This is the body of a robot's wrist joint, 60 a year. Zero is where the joint's axis crosses that of a side port; plus is toward the cap. An 80 mm gear unit enters from below to −22 mm, with a 4 mm bearing plate over it to −18 mm, both held by twelve M3 screws on a 74 mm circle, each with 3.5 kN and its tip at −9.5 mm; the turning link begins at −49.5 mm. The motor's coils are 68 mm across, from −13 to +8 mm, and their winding stands on to +10 mm, 60 mm across. A 32 x 7 mm bearing sits from 11 to 18 mm and is pushed toward the cap. At 20 mm stand a brake with a 27 mm pilot and a board's spacers, three M3 each on a 65 mm circle. The 88 mm cap rests at 48 mm with a 79 mm lip. The next link's 74.9 mm spigot enters the port 9.5 mm from its mouth at 58 mm, with six radial M3 threads. A rubber band, 2 mm thick, covers their screws on an 83 mm step, 10 mm long. A 5 mm cable runs from board to port. The motor's 3 mm lead rises to the board 28.5 mm from the axis, 14° round from the port. A brake stop brings 100 N m.

A barrel with a side port, separate rooms and a cable way between them would waste most of a billet, and 60 a year repay a pattern. I sand-cast it in A356 with cores and machine only the seats, rims and holes.

The barrel is 88 mm outside. Its bore steps from 80 mm for the gear to 68 mm for the coils and 62 mm round their winding, so each part meets a shoulder. A 9 mm wall carries the bearing, and 2 mm of it remain above the bearing as the stop it is pushed against. Over this wall the board's room is 79 mm wide, with 4.5 mm walls.

A cored window, 24 mm wide, leads the cable from that room down beside the coils into the port.

The gear's screws engage 8.5 mm of thread. At 3.5 kN the thread shears with about 55 MPa, so the foundry must harden the castings to T6 first. Twelve such screws hold about 230 N m by friction at 0.15, against 100.

Six countersunk holes round the port's mouth take the radial screws.

The model, in build123d:

```python
"""Small housing."""

import functools
import math
from types import SimpleNamespace
from typing import NamedTuple
from build123d import *

PITCH = {3: 0.5, 4: 0.7, 5: 0.8, 6: 1.0, 8: 1.25, 14: 2.0, 20: 1.5}
CLEARANCE = {3: 3.4, 4: 4.5, 5: 5.5, 6: 6.6, 8: 9.0}
SINK = 2.24  # ISO 10642: head diameter over thread diameter
SPACER_STUD = 6
SUNK = 0.3  # countersunk heads lie this far under the face
LEAD = 0.5  # lead-in chamfer
FIT = 0.04
BEARINGS = {6700: (10, 12.4, 15, 4), 6702: (15, 17.8, 21, 4), 6804: (20, 23.8, 32, 7), 6805: (25, 28.8, 37, 7), 32005: (25, 37, 47, 15)}
RUN_GAP, FLANGE_RIM = 0.5, 2.5  # between a housing and its output flange; the rim that the next link stops on
BAND_STRETCH = 0.021
CAST_WALL = 4.5
LARGE = SimpleNamespace(
    name="Large", barrel=120, port_d=118, blend=5, end=-65, port=78, collar=115, collar_len=12, spigot=104, spigot_bore=90,
    rim=44, rim_slope=20, cap_top=75, cap_slope=7, cap_round=14, cap_bevel=0, cap_taper=0, screw=4, screws=8, radial_len=12,
    tube=90, tube_wall=2.5, socket=19, tube_end_tip=94, tube_pin=16,
    gear=110, spline=85, flex=64, race=88, inner_pcd=76, outer_pcd=102, spline_len=12, roller_len=19, flex_flange=3,  # size 25 strain wave unit
    gear_screws=12, flange_screws=16, land=90, output_seal=8, brake_screw=12, pilot=32, wave_free=2.6,
    plate=5, web=10, gear_screw=35, flange_screw=30, hub=46, seal=35, bearing=6805, shaft_bore=17, nose=20, nose_seal=28,
    centre_tube=16, centre_bore=12, tube_bearing=6702, spacer=28, spacer_piece="Long spacer", board="Servo board", board_d=104, notch=(36, 28),  # the notch: from x, width
    stator=94, air_gap=57, rotor_seat=40, stator_from=-19, rotor_from=-15, brake=71, pocket_from=30, window=28, lead_at=(40, 225), lead_hole=7, motor_lead=5, trunk=7,
    watts=650, holds=2.0, rated=140, peak=180)
SMALL = SimpleNamespace(
    name="Small", barrel=88, port_d=86, blend=3.5, end=-49, port=58, collar=83, collar_len=10, spigot=75, spigot_bore=63,
    rim=48, rim_slope=0, cap_top=92, cap_slope=0, cap_round=0, cap_bevel=8, cap_taper=4, screw=3, screws=6, radial_len=10,
    tube=80, tube_wall=2, socket=18, tube_end_tip=83, tube_pin=6,
    gear=80, spline=60, flex=44, race=64, inner_pcd=54, outer_pcd=74, spline_len=9, roller_len=15, flex_flange=2.5,  # size 17 strain wave unit
    gear_screws=12, flange_screws=12, land=65, output_seal=6, brake_screw=10, pilot=27, wave_free=2.0,
    plate=4, web=9, gear_screw=30, flange_screw=25, hub=38, seal=28, bearing=6804, shaft_bore=13, nose=16, nose_seal=24,
    centre_tube=12, centre_bore=7, tube_bearing=6700, spacer=38, spacer_piece="Wrist spacer", board="Wrist board", board_d=74, notch=(28, 22),
    stator=68, air_gap=42, rotor_seat=30, stator_from=-13, rotor_from=-8, brake=50, pocket_from=22, window=24, lead_at=(28.5, 14), lead_hole=5, motor_lead=3, trunk=5,
    watts=150, holds=0.7, rated=24, peak=45)
STATOR_TO = 8
WALL_FROM = 11
WALL_TO = 20
SEAL_WIDTH = 4
STACK_PCD, STACK_ANGLE, BRAKE_ANGLE = 65, 60, 90  # the board's three spacers and the brake's three screws share a circle
ENCODER_GAP = 1.3
SLEEVE_WALL = 1  # of the sleeve that the output's ring stands on
SHORT_SPACER = 10
BOARD_THICK = 1.6
LARGE.plugs = {"in": (-1, 40), "out": (-1, -40), "signals": (0, 26), "wrist": (26, -6), "motor": (-32, 21), "brake": (27, 12)}
SMALL.plugs = {"in": (-21.5, -15), "out": (-2.5, -26), "motor": (-15, 22), "brake": (23, -18)}
for size in (LARGE, SMALL):
    size.face = size.end - RUN_GAP  # circular spline on the output flange
    size.mouth = size.face - FLANGE_RIM  # where the next link begins
    size.roller = size.face + size.spline_len
    size.flex_z = size.roller + size.roller_len + 1
    size.plate_z = size.flex_z + size.flex_flange
    size.seat = size.plate_z + size.plate
    size.journal, size.ring, size.bearing_d, size.bearing_w = BEARINGS[size.bearing]
    size.front_bearing = size.seat - 2
    size.room = size.barrel - 2 * CAST_WALL
    size.bearing_seat = size.bearing_d + FIT
    size.board_z = WALL_TO + size.spacer
    size.board_top = size.board_z + BOARD_THICK
    size.cable_plate_z = size.board_top + SHORT_SPACER
    size.shaft_end = size.board_z - 3
    size.tube_seat, _, size.tube_bearing_d, size.tube_bearing_w = BEARINGS[size.tube_bearing]
    size.tube_bearing_z = size.shaft_end - size.tube_bearing_w - LEAD
    size.sleeve_z = size.tube_bearing_z + size.tube_bearing_w
    size.output_ring_z = size.board_top + ENCODER_GAP
    size.eye = size.tube_seat + 2 * SLEEVE_WALL + 1  # where the sleeve passes the motor's ring and the board
    size.nose_floor = size.face - SEAL_WIDTH - LEAD
    size.band_bore = round(size.collar * (1 - BAND_STRETCH), 1)


class Bore(NamedTuple):
    """A hole from "at" along "way". Tapped holes stand at the thread's diameter."""
    at: tuple
    way: tuple
    d: float
    depth: float
    tapped: bool = False
    blind: bool = False
    sink: float = 0
    reamed: bool = False
    fine: float = 0

    @property
    def pitch(self):
        return (self.fine or PITCH[self.d]) if self.tapped else 0

    @property
    def drilled(self):
        """Diameter and depth of the drill."""
        if not self.tapped:
            return self.d, self.depth
        return round(self.d - self.pitch + 0.01, 1), self.depth + 3 * self.pitch * self.blind


UP = (0, 0, 1)
DOWN = (0, 0, -1)


def tapped(at, way, size, depth, blind=False, fine=0):
    return Bore(at, way, size, depth, True, blind, fine=fine)


def sunk(at, way, size, depth):
    return Bore(at, way, CLEARANCE[size], depth, sink=round(SINK * size + 2 * SUNK, 1))


def polar(r, angle, z=0):
    return (r * math.cos(math.radians(angle)), r * math.sin(math.radians(angle)), z)


def circle_of(pcd, count, z=0, first=0):
    return [polar(pcd / 2, first + 360 * k / count, z) for k in range(count)]


def broken(points):
    """An outline whose corners (a, b, chamfer) are broken."""
    out = []
    for k, (a, b, *size) in enumerate(points):
        for near in (points[k - 1], points[(k + 1) % len(points)]) if size else ():
            share = size[0] / math.dist((a, b), near[:2])
            out.append((a + (near[0] - a) * share, b + (near[1] - b) * share))
        if not size:
            out.append((a, b))
    return out


def outline(points, plane=Plane.XY):
    """A face through points that run anticlockwise or clockwise; it looks along the plane's normal."""
    points = broken(points)
    if sum(a[0] * b[1] - b[0] * a[1] for a, b in zip(points, points[1:] + points[:1])) < 0:
        points = points[::-1]
    return Face(Wire.make_polygon([plane.from_local_coords(p) for p in points]))


def half_section(points):
    """A turned piece's section (radius, z)."""
    return outline(points, Plane.XZ)


def ring(bore, outside, start, end, edge=0):
    """The section of a plain ring, with its outer edges broken."""
    edge = (edge,) if edge else ()
    return half_section([(bore / 2, start), (outside / 2, start, *edge), (outside / 2, end, *edge), (bore / 2, end)])


def drills(holes):
    """What the drills, taps and countersinks take out."""
    tools = []
    for hole in holes:
        core, depth = hole.drilled
        mouth = [(hole.sink / 2 + 0.5, -0.5), (hole.d / 2, (hole.sink - hole.d) / 2)] if hole.sink else [(hole.d / 2, -0.5 * (not hole.blind))]
        step = [(core / 2, hole.depth), (core / 2, depth)] if hole.tapped and hole.blind else []
        tip = depth + 0.3 * core * hole.blind
        section = half_section([(0, mouth[0][1]), *mouth, (hole.d / 2, hole.depth), *step, (0, tip)])
        tools.append(Solid.revolve(section, 360, Axis.Z).moved(Location(Plane(hole.at, z_dir=hole.way))))
    return tools


def drill(holes):
    add(drills(holes), mode=Mode.SUBTRACT)


def port_mouth(j):
    """The side port's mouth in a housing; z points out of it."""
    return Pos(j.port, 0, 0) * Rot(0, 90, 0)


def seam_spots(j, mouth=Location(), d=None):
    """Where the radial screws of a seam enter a diameter, and their way."""
    turns = [360 * (k + 0.5) / j.screws for k in range(j.screws)]
    plane = Plane(mouth)
    return [(tuple(plane.from_local_coords(polar((d or j.collar) / 2, a, -j.collar_len / 2))), tuple(plane.from_local_coords(polar(-1, a)) - plane.origin)) for a in turns]


def collar_holes(j, mouth):
    return [sunk(at, way, j.screw, (j.collar - j.spigot) / 2 + 1) for at, way in seam_spots(j, mouth)]


def collar_cuts(j, mouth):
    """The step for the seam band and the bore for the spigot, at a link's mouth."""
    step = ring(j.collar, j.barrel + 10, -j.collar_len, 6)
    bore = half_section([(0, -j.collar_len), (j.spigot / 2, -j.collar_len), (j.spigot / 2, -LEAD), (j.spigot / 2 + LEAD, 0), (j.barrel / 2, 0), (j.barrel / 2, 6), (0, 6)])
    return [Solid.revolve(section, 360, Axis.Z).moved(mouth) for section in (step, bore)]


def rim_plane(j):
    return Plane.XY.offset(j.rim).rotated((0, -j.rim_slope, 0))


@functools.cache
def housing_skin(j_name, more=0):
    """Barrel and side port, blended; more lengthens the three ends."""
    j = SIZES[j_name]
    with BuildPart() as skin:
        Cylinder(j.barrel / 2, 2 * j.barrel, rotation=(0, 0, 180))
        with BuildSketch(Plane.YZ):
            Circle(j.port_d / 2)
        extrude(amount=j.port + more)
        fillet([e for e in skin.edges() if e.geom_type == GeomType.BSPLINE], j.blend)
        split(bisect_by=Plane.XY.offset(j.end - more), keep=Keep.TOP)
        split(bisect_by=rim_plane(j).offset(more), keep=Keep.BOTTOM)
    return skin.part


@functools.cache
def housing_rooms(j_name, stock=0, past=6):
    """The cored rooms for gear and motor, for the boards, and in the port, with the cable window between the last two."""
    j = SIZES[j_name]
    pocket, top = j.spigot / 2 - 2.5, j.rim + j.barrel / 2 * math.tan(math.radians(j.rim_slope)) + past
    with BuildPart() as port:
        with BuildSketch(Plane.YZ.offset(j.pocket_from)):
            Circle(pocket)
        extrude(amount=j.port + past - j.pocket_from)
        revolve(half_section([(0, j.end), (j.barrel / 2, j.end), (j.barrel / 2, j.seat + 8), (j.stator / 2 + 5, j.seat + 16), (j.stator / 2 + 5, WALL_FROM), (j.room / 2 + 4, WALL_FROM + 6),
                              (j.room / 2 + 4, j.barrel), (0, j.barrel)]), Axis.Z, mode=Mode.SUBTRACT)
    with BuildPart() as window:  # it runs down past the rear wall, beside the motor
        with BuildSketch(Plane.YZ.offset(j.room / 2 - 6)):
            with Locations((0, STATOR_TO)):
                RectangleRounded(j.window, pocket - 3 - STATOR_TO, 3, align=(Align.CENTER, Align.MIN))
        extrude(amount=CAST_WALL + 12)
        revolve(ring(0, j.stator + 10, 0, WALL_TO + stock), Axis.Z, mode=Mode.SUBTRACT)
    with BuildPart() as rooms:
        revolve(half_section([(0, j.end - past), (j.gear / 2 - stock, j.end - past), (j.gear / 2 - stock, j.seat - stock), (j.stator / 2 - stock, j.seat - stock), (j.stator / 2 - stock, STATOR_TO - stock),
                              (j.stator / 2 - 3, STATOR_TO - stock), (j.stator / 2 - 3, WALL_FROM), (j.pilot / 2 - stock, WALL_FROM), (j.pilot / 2 - stock, WALL_TO + stock),
                              (j.room / 2 - stock, WALL_TO + stock), (j.room / 2 - stock, top), (0, top)]), Axis.Z)
        add(port.part)
        add(window.part)
    return rooms.part


def stack_spots(z):
    return circle_of(STACK_PCD, 3, z, STACK_ANGLE)


def brake_spots(z):
    return circle_of(STACK_PCD, 3, z, BRAKE_ANGLE)


def gear_spots(j, z):
    return circle_of(j.outer_pcd, j.gear_screws, z, 180 / j.gear_screws)


def lead_spot(j, z):
    return polar(*j.lead_at, z)


def housing_holes(j):
    gear = [tapped(at, UP, j.screw, j.roller + 1 + j.gear_screw - j.seat + 2, True) for at in gear_spots(j, j.seat)]
    through = WALL_TO - WALL_FROM + 0.5
    depth = (through,) if j is LARGE else (SPACER_STUD + 1, True)  # the small stator's seat lies under the holes
    stack = [tapped(at, DOWN, 3, *depth) for at in stack_spots(WALL_TO)] + [tapped(at, DOWN, j.screw, *depth) for at in brake_spots(WALL_TO)]
    return gear + stack + [Bore(lead_spot(j, WALL_TO), DOWN, j.lead_hole, through)] + collar_holes(j, port_mouth(j))


SIZES = {"Large": LARGE, "Small": SMALL}
j = SMALL

with BuildPart() as housing:
    add(housing_skin(j.name))
    add(housing_rooms(j.name), mode=Mode.SUBTRACT)
    revolve(ring(0, j.bearing_seat, WALL_FROM - 1, WALL_FROM + j.bearing_w), Axis.Z, mode=Mode.SUBTRACT)
    revolve(half_section([(0, j.end), (j.gear / 2 + LEAD, j.end), (j.gear / 2, j.end + LEAD), (0, j.end + LEAD)]), Axis.Z, mode=Mode.SUBTRACT)
    add(collar_cuts(j, port_mouth(j)), mode=Mode.SUBTRACT)
    drill(housing_holes(j))

result = housing.part
```
